Floor above the battery of a wheeled robot; it carries the upper body. 1,000 a year.

Datum: the robot's middle, x across, y backward, heights from the deck's underside.
- Six M5 posts below: (±76.5, -37), (±70, 87), (0, -98), (0, 160)
- Two uprights at (±40, 16), M5 screws from below; their brace has M4 screws at (±40, 98)
- Scanner: M3 threads on a 32 mm square about (0, -137)
- Motor driver: M4, 114 x 56 mm about (0, -47)
- Front cover: M4 from above at (±92, -45), (±45, -104)
- Rear cover: M4 from behind, bearing at y = 186, x = ±50, 21 high; a 16 mm key switch between them, 23 high
- Wheel clamp screws beneath, at (±95, 6) and (±95, 34), need a driver from above
- Three cable bundles with 24 mm grommets: (±78, 42), (40, 132)
- Tyres rise past the deck from x = ±114.5
- Load: 21 N m, tipping the uprights forward

Everything here is a hole pattern in one plane, apart from the rear cover and key switch, which need an upright face. One laser-cut sheet with its back edge bent up gives both; the flange is 124 mm wide and 40 mm high.

I use 3.04 mm 5052 aluminium, which bends well and keeps weight down. The uprights stand between post rows 124 mm apart. The 21 N m couple leaves about 12 N m in the sheet. Across grommets and screw holes at least 158 mm of width remain, so the stress is about 49 MPa if the whole width shares it.

The deck is 212 mm wide at most, which leaves 8.5 mm to each tyre, and narrows toward the front.

Screws that come from above or behind can't be met with a spanner once the robot is built. Twelve clinch nuts, in 5.4 mm holes, take them. Four 7 mm holes let a driver through to the wheel clamps.

The part in build123d (millimetres):

```python
"""Deck."""

import math
from build123d import *

AXLE_Y = 20
THIN_T, THICK_T = 2.28, 3.04  # 13 and 11 gauge sheet, bent at a radius of one thickness
CLEAR = {2.5: 2.9, 3: 3.4, 4: 4.5, 5: 5.5, 6: 6.6}  # ISO 273 clearance holes
CLINCH_HOLE = {4: 5.4, 5: 6.4}  # for self-clinching nuts
DRIVER_ACCESS = 6
SWING_X = 95
CLAMP_SCREWS = 28
DECK_Z = 131
DECK_POSTS = [(76.5, -37), (-76.5, -37), (70, 87), (-70, 87), (0, -98), (0, 160)]
DECK_HALF, DECK_FRONT, DECK_BACK, DECK_WAYS, WAY_D = 106, -163, 186, [(78, 42), (-78, 42), (40, 132)], 24
DECK_FLANGE = (124, 40)
COVER_SCREWS = [(92, -45), (-92, -45), (45, -104), (-45, -104)]
LIDAR_Y = -137
LIDAR_HOLES = 32
DRIVER_Y = -47
DRIVER_HOLES = (114, 56)
PROFILE = 20
SPINE_X = 40
SPINE_Y = 16
SPINE_BACK = SPINE_Y + PROFILE / 2
FOOT_SCREWS = [(40, 98), (-40, 98)]
REAR_SKIRT_SCREWS = [(s * x, y, z) for s in (1, -1) for x, y, z in ((50, DECK_BACK, 152), (57, SPINE_BACK + THIN_T, 450))]
KEY_SEAT = (0, 204, 154, 30, 30)
PANEL_HOLE = 16


def rod(a, b, d, d_end=None):
    """A round bar from a to b, tapered if d_end is given."""
    plane, length = Plane(a, z_dir=Vector(b) - Vector(a)), math.dist(a, b)
    return Solid.make_cylinder(d / 2, length, plane) if d_end is None else Solid.make_cone(d / 2, d_end / 2, length, plane)


def corners(w, h):
    return [(s * w / 2, t * h / 2) for s in (1, -1) for t in (1, -1)]


def folded(points, t):
    """The section of a sheet along its middle line, with square bends at an inside radius of one thickness."""
    points, sides = [Vector(p) for p in points], []
    for side in (t / 2, -t / 2):
        ways = [(b - a).normalized() for a, b in zip(points, points[1:])]
        lefts = [Vector(-w.Y, w.X) * side for w in ways]
        here, edges = points[0] + lefts[0], []
        for corner, w0, w1, l0, l1 in zip(points[1:], ways, ways[1:], lefts, lefts[1:]):
            start, end = corner - w0 * 1.5 * t + l0, corner + w1 * 1.5 * t + l1
            edges += [Edge.make_line(here, start), Edge.make_tangent_arc(start, w0, end)]
            here = end
        sides.append([*edges, Edge.make_line(here, points[-1] + lefts[-1])])
    a, b = sides
    return Face(Wire([*a, *b, Edge.make_line(a[0] @ 0, b[0] @ 0), Edge.make_line(a[-1] @ 1, b[-1] @ 1)]))


def holes(plane, spots, d, depth=10):
    """Round holes square to a plane, to depth on both sides of it. Tapped holes have the thread's major diameter."""
    add([rod(*(tuple(plane.from_local_coords((u, v, w))) for w in (-depth, depth)), d) for u, v in spots], mode=Mode.SUBTRACT)


def mirrored(right):
    """An outline that is alike on both sides of its second axis."""
    return [*right, *((-u, v) for u, v in right[::-1])]


CLAMP_HOLES = [(s * SWING_X, AXLE_Y + t * CLAMP_SCREWS / 2) for s in (1, -1) for t in (1, -1)]
UPRIGHTS = [(s * SPINE_X, SPINE_Y) for s in (1, -1)]
LIDAR_SCREWS = [(x, LIDAR_Y + y) for x, y in corners(LIDAR_HOLES, LIDAR_HOLES)]
DRIVER_SCREWS = [(x, DRIVER_Y + y) for x, y in corners(*DRIVER_HOLES)]
DECK_NUTS, FLANGE_NUTS = COVER_SCREWS + DRIVER_SCREWS + FOOT_SCREWS, [(x, z) for x, y, z in REAR_SKIRT_SCREWS if y == DECK_BACK]

t, bend, half = THICK_T, DECK_BACK - 2 * THICK_T, DECK_FLANGE[0] / 2
with BuildPart() as deck:
    with BuildSketch() as plan:
        Polygon(*mirrored([(30, DECK_FRONT), (DECK_HALF, -70), (DECK_HALF, 100), (half, bend - 12), (half, bend)]), align=None)
        fillet(plan.vertices().filter_by_position(Axis.Y, DECK_FRONT, bend - 1), 10)
    extrude(amount=t, dir=(0, 0, 1))
    extrude(Plane.YZ * folded([(bend - 2, t / 2), (DECK_BACK - t / 2, t / 2), (DECK_BACK - t / 2, DECK_FLANGE[1])], t), half, both=True)
    holes(Plane.XY, DECK_POSTS + UPRIGHTS, CLEAR[5])
    holes(Plane.XY, DECK_NUTS, CLINCH_HOLE[4])
    holes(Plane.XY, CLAMP_HOLES, DRIVER_ACCESS + 1)
    holes(Plane.XY, LIDAR_SCREWS, CLEAR[3])
    holes(Plane.XY, DECK_WAYS, WAY_D)
    holes(Plane.XZ.offset(-DECK_BACK), [(x, z - DECK_Z) for x, z in FLANGE_NUTS], CLINCH_HOLE[4])
    holes(Plane.XZ.offset(-DECK_BACK), [(KEY_SEAT[0], KEY_SEAT[2] - DECK_Z)], PANEL_HOLE + 0.2)

result = deck.part
```
